Two of these fingers, facing each other on a small air gripper, lift an upright steel pin out of a tray. Measure x from the gripper's axis with the jaw open and z from the jaw's lower end, up, in mm.

- Jaw: x 3 to 7, 5 wide, with an M2.5 thread along x at z 4. The gripper's body begins at z 10.3. Each jaw moves 2 inward.
- Pins: 7.5 to 9.5 thick, oily, top at z -2, tray surface at z -22. A pin may stand 1.2 off the axis in any direction.
- A rubber pad, 7.9 x 16.9 and 3 deep with corners of 2.5, is bonded in and shaped to the finger's gripping surface. It must not be pulled off downward.
- Width under 12.5, because of the neighbouring grippers.
- Load: 12.3 N of grip on each finger, 1.9 N of pull from the pin.
- 640 a year.

A 120 degree vee, 7 mm wide, centres every pin within the jaw's 2 mm. The gripping face stands at x 4, so a 9.5 mm pin leaves 0.5 mm of opening and a 7.5 mm pin 0.3 mm of closing. Over the last 4 mm the vee flares 0.9 deeper. The flank there lies 6.92 × sin 60° = 5.99 mm from the axis, which lets a pin of 4.75 mm radius stand 1.2 mm aside.

The finger is 30 mm long and ends 2 mm above the tray. It is 11 mm wide and 8 thick, and tapers to 3.2 at the tip. That leaves 0.5 mm behind the flare, so I choose 7075-T6 for its strength. Bending at the jaw's end stays under 4 MPa.

A slot 5.04 mm wide and 3 deep keys it to the jaw. The pad's pocket stops 2 mm above the tip, and this lip takes the pin's pull. Slot, pocket and vee are milled in one clamping, so they line up.

The model, in build123d:

```python
"""Finger. Its origin is in the middle of the gripping face, at the top: x 4, z 10 in the brief.

JAW_END, JAW_SCREW_Z and FINGER_Z count from the gripper's top, which is z 42 in the brief.
"""

import math
from build123d import *

SIDES = (-1, 1)
CLEAR = {2.5: 2.9, 3: 3.4, 4: 4.5, 6: 6.6}  # clearance holes, ISO 273 medium
JAW_OUT = 7
JAW_W = 5
JAW_END = -42
JAW_SCREW_Z = -38
FINGER_X, FINGER_Z = 4, -32  # on the open gripper
FINGER_L, FINGER_W, FINGER_T, FINGER_CORNER = 30, 11, 8, 1.5
TIP_L, TIP_T, TIP_W = 9, 3.2, 9.5
VEE_W, VEE_ANGLE, VEE_R = 7, 120, 1.5
FLARE_L, FLARE_DEEP = 4, 0.9  # the lead-in at the vee's mouth
PAD_W = 8
PAD_L = 17
PAD_T = 3
PAD_R = 2.5
PAD_LIP = 2
JAW_PLAY, FINGER_CBORE, FINGER_SEAT = 0.04, 5, 2.7


def outline(corners):
    """A face through corners (x, y) or (x, y, radius)."""
    with BuildSketch() as sketch:
        with BuildLine():
            Polyline([c[:2] for c in corners], close=True)
        make_face()
        for x, y, radius in (c for c in corners if len(c) > 2):
            fillet(sketch.vertices().sort_by_distance((x, y, 0))[0], radius)
    return sketch.sketch


def mirrored(half):
    """Corners on the +x side, and back down the -x side."""
    return half + [(-c[0], *c[1:]) for c in half[::-1]]


VEE_DEEP = VEE_W / 2 / math.tan(math.radians(VEE_ANGLE / 2))
FINGER_SLOT_L = FINGER_Z - JAW_END + JAW_W / 2
FINGER_SCREW_Z = JAW_SCREW_Z - FINGER_Z
PAD_Z = PAD_LIP + PAD_L / 2 - FINGER_L


def finger_outline():
    """Seen from the side that grips: across, and along z."""
    return outline(mirrored([(FINGER_W / 2, 0), (FINGER_W / 2, TIP_L - FINGER_L), (TIP_W / 2, -FINGER_L)]))


def gripping_vee():
    """The room for the part. It centres round parts of 7.5 to 9.5, with stroke to spare both ways, and flares at the tip to find one that stands 1.2 aside."""
    half = VEE_W / 2 * (VEE_DEEP + FLARE_DEEP) / VEE_DEEP
    section = Plane.XY.offset(FLARE_L - FINGER_L) * outline([(-FLARE_DEEP, -half), (VEE_DEEP, 0, VEE_R), (-FLARE_DEEP, half)])
    with BuildPart() as room:
        extrude(section, FINGER_L - FLARE_L, dir=(0, 0, 1))
        extrude(section, math.hypot(FLARE_DEEP, FLARE_L), dir=Vector(FLARE_DEEP, 0, -FLARE_L).normalized())
    return room.part


blank, vee = Plane.YZ * finger_outline(), gripping_vee()
taper = Plane.XZ * outline([(FINGER_T, TIP_L - FINGER_L), (FINGER_T, -FINGER_L), (TIP_T, -FINGER_L)])
corners = [outline([(FINGER_T, s * (FINGER_W / 2 - FINGER_CORNER)), (FINGER_T, s * FINGER_W / 2), (FINGER_T - FINGER_CORNER, s * FINGER_W / 2)]) for s in SIDES]
with BuildPart() as finger:
    extrude(blank, FINGER_T, dir=(1, 0, 0))
    extrude(taper, FINGER_W, both=True, mode=Mode.SUBTRACT)
    for corner in corners:
        extrude(corner, FINGER_L, dir=(0, 0, -1), mode=Mode.SUBTRACT)
    add(vee, mode=Mode.SUBTRACT)
    with BuildSketch(Plane.YZ):
        SlotOverall(2 * FINGER_SLOT_L, JAW_W + JAW_PLAY, rotation=90)
    extrude(amount=JAW_OUT - FINGER_X, mode=Mode.SUBTRACT)
    with BuildSketch(Plane.YZ):  # the pad's pocket, whose lip takes the part's pull
        with Locations((0, PAD_Z)):
            RectangleRounded(PAD_W, PAD_L, PAD_R)
    extrude(amount=PAD_T, mode=Mode.SUBTRACT)
    with Locations(Location((FINGER_T, 0, FINGER_SCREW_Z), (0, 90, 0))):
        CounterBoreHole(CLEAR[2.5] / 2, FINGER_CBORE / 2, FINGER_SEAT)

result = finger.part
```
